- Softens the end of a powered knee's bend, where a metal bracket would strike a metal neck.
- The neck's rear face is flat and 48 mm wide. Its upper edge lies 26 mm below the knee axis.
- The bracket's stop face is 49.4 mm wide and 5.8 mm high, from 27.4 to 33.2 mm below the knee axis. It arrives parallel to the neck and leaves a 2 mm gap at full flexion.
- Someone kneeling can press with 100 N·m about the knee axis.
- Grease from nearby slides may reach it.
- Wanted: five pieces a year.

With 2 mm between two parallel faces, the pad is a strip of 2 mm sheet glued to the neck. I take nitrile rubber because it stands grease, and laser cut it, since five a year need no mould.

The strip is 46 mm wide, 1 mm inside each side of the neck, so the bracket can't catch its ends. It is 8 mm high. The bracket presses on 5.7 mm of that, about 30 mm below the knee axis, where 100 N·m becomes 3.3 kN. Over 5.7 × 46 mm that is about 13 MPa, which is very high for rubber. The thin, bonded strip can bulge only at its edges, but the kneeling load must still be proved. The 2 mm corner radii keep the glued corners from lifting.

The part in CadQuery (millimetres):

```python
"""Flexion pad. The origin is the middle of its glued face, 31.5 mm below the knee axis; x points up the neck, and z away from it."""

import cadquery as cq

STOP_PAD = (8, 46, 2)

size = STOP_PAD
r = 2

result = (
    cq.Workplane("XY")
    .box(*size, centered=(True, True, False))
    .edges("|Z")
    .fillet(r)
)
```
